A cargo drone stands on two leg frames, left and right, and we need 200 a year. Each hangs in two sockets under the body, bored 22.2 mm and 28 mm deep, with centres 630 mm apart. The sockets' inner ends are 498 mm above the ground. They point down and outward, 18 degrees from upright. An M5 bolt crosses each socket 15 mm from its inner end, parallel to the line between the two.

The craft weighs 130 kg with cargo and touches down at up to 0.5 m/s while the rotors still carry its weight. The ground is rough and the feet may slide. Cargo stands between the frames. A bent frame is replaced in the field.

One bent tube makes both legs and the skid, with no joints to crack and only two bolts to undo. The sockets set 22 mm outside; the wall is mine to choose.

A touchdown at 0.5 m/s brings 16.3 J, or 8.1 J a frame. Each leg bends from its socket over 484 mm. With a 4 mm wall a frame absorbs 10.7 J before 6061 yields at 240 MPa; with 2 mm it would absorb 7 J and stay bent.

The bends have a 44 mm radius, twice the diameter. The tube is bent in the softer T4 temper and then aged to T6.

Between the legs the skid rises at 14 degrees to its middle, about 62 mm clear of the ground. The frame therefore stands on two points 542 mm apart and doesn't rock on a stone. The bolt holes lie in the frame's own plane, on the neutral line when the legs splay.

CAD program (OpenSCAD, mm):

```openscad
// Leg frame. Bent in the xy plane: both ends on the x axis, the feet toward -y.

$fn = 180;
eps = 0.01;

CLEAR_5 = 5.5;  // clearance hole
LEG_D = 22;
LEG_WALL = 4;
LEG_BEND_R = 44;
LEG_SPLAY = 18;
LEG_ARCH = 14;
LEG_Y = 315;
LEG_Z = 498;
LEG_DROP = (LEG_Z - LEG_D / 2) / cos(LEG_SPLAY);
LEG_BOLT_AT = 15;

// The leg frame's centre line as [straight, bend] pairs, from one upper end.
// Both upper ends run on by past.
function leg_path(past = 0) =
    let (
        first = LEG_DROP - LEG_BEND_R + past,
        skid = (LEG_Y - LEG_BEND_R * (1 + 2 * sin(LEG_ARCH))) / cos(LEG_ARCH)
    )
    [[first, 90 + LEG_ARCH], [skid, -2 * LEG_ARCH], [skid, 90 + LEG_ARCH], [first, 0]];

function unit(a) = [cos(a), sin(a)];

// [point, heading] at the end of each straight and along each bend
function trace(path, point, heading, i = 0) =
    i == len(path) ? [] :
    let (
        bend = path[i][1],
        r = sign(bend) * LEG_BEND_R,
        centre = point + path[i][0] * unit(heading) + r * unit(heading + 90),
        steps = ceil(abs(bend) * $fn / 360),
        arc = [for (k = [0 : steps])
            let (a = heading + bend * k / max(steps, 1))
            [centre - r * unit(a + 90), a]],
        end = arc[steps]
    )
    concat(arc, trace(path, end[0], end[1], i + 1));

// A round bar of diameter d along the centre line
module bent_bar(d, past = 0) {
    start = [-LEG_Y, past];
    stations = concat([[start, -90]], trace(leg_path(past), start, -90));
    n = $fn;
    last = len(stations) - 1;

    points = [for (s = stations, j = [0 : n - 1])
        let (
            u = 360 * j / n,
            p = s[0] + d / 2 * cos(u) * unit(s[1] + 90)
        )
        [p[0], p[1], d / 2 * sin(u)]];
    sides = [for (i = [0 : last - 1], j = [0 : n - 1])
        let (k = (j + 1) % n)
        [i * n + j, (i + 1) * n + j, (i + 1) * n + k, i * n + k]];
    caps = [
        [for (j = [0 : n - 1]) j],
        [for (j = [n - 1 : -1 : 0]) last * n + j]
    ];

    polyhedron(points = points, faces = concat(sides, caps), convexity = 6);
}

module leg() {
    difference() {
        bent_bar(LEG_D);
        bent_bar(LEG_D - 2 * LEG_WALL, past = eps);
        for (s = [-1, 1])
            translate([s * LEG_Y, -LEG_BOLT_AT, 0])
                rotate([0, 90, 0])
                    cylinder(d = CLEAR_5, h = LEG_D + 2, center = true);
    }
}

leg();
```
